- Upper end of a gear pump: it closes the pump body, holds the shaft seal and hangs the pump under a bell housing.
- Datum: drive shaft axis at the mounting face, z up.
- Bell housing above: pilot bore 36.5, 5 deep; M8 threads at x ±35.75, y 32.4 and -63.8, with screws put in from below.
- Shaft: 17.96 across, through the flange. Seal 18 x 30 x 7, backed by a 30 mm bore circlip.
- Pump body below, centred at y -15.7: an O-ring in its end needs a flat face. Two 8 mm dowels at y 30.3 and -61.7 stand 7.9 out of it.
- Four M10 bolts at x ±30, y 12.3 and -43.7 come up through the body and end 15.8 above it.
- Load: 205 bar on 980 mm², or 20.1 kN, pushes flange and body apart.
- Mineral oil to 60 °C. 300 a year.

Two bolt patterns meet in this plate: M8 screws pass through it up into the bell housing, and M10 bolts from the pump end in it. It is milled from 6061-T6, 90 x 116, which takes in both patterns.

The pressure loads each M10 with 20.1 / 4 = 5.0 kN. A thickness of 20 gives those bolts their full 15.8 of thread, about 1.6 diameters, which suits aluminium.

The pilot is 36.46 across and 5 high. The seal's 30 bore runs down through it to 6 below the mounting face, so the seal uses the pilot's height as well as the plate's. Pilot, mounting face and seal seat are cut in one set-up, so the lip runs true to the mount. The circlip groove leaves 2.5 of wall in the pilot. Below the seal a 19 hole clears the shaft.

Two reamed blind holes on the joint face take the dowels, which line the flange up with the gears.

The part in FreeCAD (millimetres):

```python
"""Pump flange."""

import FreeCAD as App
import Part
from FreeCAD import Vector
from math import radians, tan

M10 = (10, 1.5)
CLEAR = {3: 3.4, 4: 4.5, 5: 5.5, 6: 6.6, 8: 9, 10: 11, 16: 18.5}
RUN_PLAY = 0.04
DRILL_POINT = 140
REAM_STOCK = 0.2
REAM_RUN_OUT = 1
LEAD_IN = 0.5
PILOT_D, PILOT_H, MOUNT_W, MOUNT_L, MOUNT_NEAR = 36.5, 5, 71.5, 96.2, 32.4
GEAR_CENTRES = 31.4
PUMP_FLANGE_W = 90
PUMP_FLANGE_L = 116
PUMP_FLANGE_T = 20
PUMP_CORNER_R = 10
PUMP_MID_Y = -GEAR_CENTRES / 2
PUMP_TIES = [(i * 30, k * 28) for i in (-1, 1) for k in (-1, 1)]
PUMP_DOWELS = [(0, s * 46) for s in (-1, 1)]
DOWEL_D = 8
DOWEL_ROOM = 8
PUMP_MOUNTS = [(s * MOUNT_W / 2, y) for s in (-1, 1) for y in (MOUNT_NEAR, MOUNT_NEAR - MOUNT_L)]
SHAFT_HOLE_D, SHAFT_SEAL_D, SHAFT_SEAL_W, SHAFT_SEAL_Z = 19, 30, 7, -6
CIRCLIP_GROOVE_D = 31.4
CIRCLIP_GROOVE_W = 1.3
CIRCLIP_Z = SHAFT_SEAL_Z + SHAFT_SEAL_W


def rod(d, z0, z1, x=0, y=0):
    return Part.makeCylinder(d / 2, z1 - z0, Vector(x, y, z0))


def point_length(d, angle=DRILL_POINT):
    return d / 2 / tan(radians(angle / 2))


def drilled(d, z0, z1, x=0, y=0):
    """A blind hole from z0 to z1, and the drill's point beyond."""
    point = Part.makeCone(d / 2, 0, point_length(d), Vector(x, y, z1))
    return rod(d, z0, z1, x, y).fuse(point)


def reamed(d, z0, z1, x=0, y=0):
    return rod(d, z0, z1, x, y).fuse(drilled(d - REAM_STOCK, z0, z1 + REAM_RUN_OUT, x, y))


def edges_at(shape, z):
    """The edges whose centre is at a height."""
    return [e for e in shape.Edges if abs(e.CenterOfMass.z - z) < 1e-3]


flange = Part.makeBox(
    PUMP_FLANGE_W, PUMP_FLANGE_L, PUMP_FLANGE_T,
    Vector(-PUMP_FLANGE_W / 2, PUMP_MID_Y - PUMP_FLANGE_L / 2, -PUMP_FLANGE_T),
)
flange = flange.makeFillet(PUMP_CORNER_R, edges_at(flange, -PUMP_FLANGE_T / 2))
flange = flange.fuse(rod(PILOT_D - RUN_PLAY, 0, PILOT_H)).removeSplitter()  # group 2 pump face
flange = flange.cut(rod(SHAFT_HOLE_D, -PUMP_FLANGE_T, 0))
flange = flange.cut(rod(SHAFT_SEAL_D, SHAFT_SEAL_Z, PILOT_H))
flange = flange.makeChamfer(LEAD_IN, edges_at(flange, PILOT_H))
flange = flange.cut(rod(CIRCLIP_GROOVE_D, CIRCLIP_Z, CIRCLIP_Z + CIRCLIP_GROOVE_W))
for x, y in PUMP_MOUNTS:
    flange = flange.cut(rod(CLEAR[8], -PUMP_FLANGE_T, 0, x, y))
for x, y in PUMP_TIES:
    flange = flange.cut(rod(M10[0], -PUMP_FLANGE_T, 0, x, PUMP_MID_Y + y))
for x, y in PUMP_DOWELS:
    flange = flange.cut(reamed(DOWEL_D, -PUMP_FLANGE_T, -PUMP_FLANGE_T + DOWEL_ROOM, x, PUMP_MID_Y + y))

result = flange.removeSplitter()
Part.show(result)
```
